- Keeps dust and splashes out between a robot joint's housing and its removable cover.
- Datum: the housing's rim, a flat land where a 90 mm barrel is cut at 22° to square. Its outer edge is an ellipse of 97.1 × 90 mm; the wall, measured square to the barrel, is 2.4 mm thick halfway up the slope, 2.7 mm at the low end and about 2.2 mm toward the high end, as its inside has 1° of draft.
- The cover stops on posts of its own, 1.0 mm above the rim.
- A skirt on the cover passes outside the rim with 0.2 mm of clearance.
- The cover is lifted off for service and put back; the seal should stay on the housing.
- No motion and no pressure; the screws are small, so little force is to be had.
- 5,000 a year, two to an arm.

The gap is fixed at 1.0 mm and the closing force is small, so the seal must be soft. Closed-cell foam rubber 1.5 mm thick is squeezed by a third, and doesn't soak up water as open foam would.

Its outline is the rim's ellipse, 0.8 mm smaller all round than the barrel. One 0.2 mm bigger than the barrel would just fill the skirt's clearance at the rim. But the foam stands square to the slanted rim, while the cover comes down along the barrel: at the low end the foam's top edge leans out by 1.5 × sin 22° = 0.6 mm, which would put it in the skirt's way. Die-cut foam also varies by some tenths of a millimetre and is stuck on by hand, so the skirt would catch the edge and could peel the gasket as the cover goes on and off. The smaller outline leaves 1.0 mm to the skirt at the sides and at least 0.2 + 0.8 − 0.6 = 0.4 mm at the low end.

Inside it overhangs the wall by 0.4 mm halfway up the slope, by 0.1 mm at the low end and by 0.7 mm at the high end. The band is 2 mm wide. The cover's wall presses on at least 1.1 mm of it, which still seals if the gasket is slightly misplaced.

Adhesive on one face keeps it on the housing when the cover comes off. A flat shape in thin sheet is steel-rule die work: one stroke cuts both ellipses, and the tool is cheap.

CAD program (OpenSCAD, mm):

```openscad
// Large cap gasket.

$fn = 360;

HOUSING_WALL = 2.4;
GASKET_T = 1.5;
GASKET_INSET = 0.8;  // from the barrel's outside, to stay clear of the cap's skirt

r = 45;  // of barrel and branch
rim_angle = 22;  // of the slanted rear rim

eps = 0.1;

// Where the slanted rim's plane cuts a cylinder.
module rim_ellipse(radius) {
    scale([1 / cos(rim_angle), 1])
        circle(radius);
}

// Self-adhesive closed-cell foam rubber on the housing's rim, which the cap squeezes by a third when it sits on its standoffs.
module cap_gasket() {
    difference() {
        linear_extrude(GASKET_T)
            rim_ellipse(r - GASKET_INSET);
        translate([0, 0, -eps])
            linear_extrude(GASKET_T + 2 * eps)
                rim_ellipse(r - HOUSING_WALL - 0.4);
    }
}

cap_gasket();
```
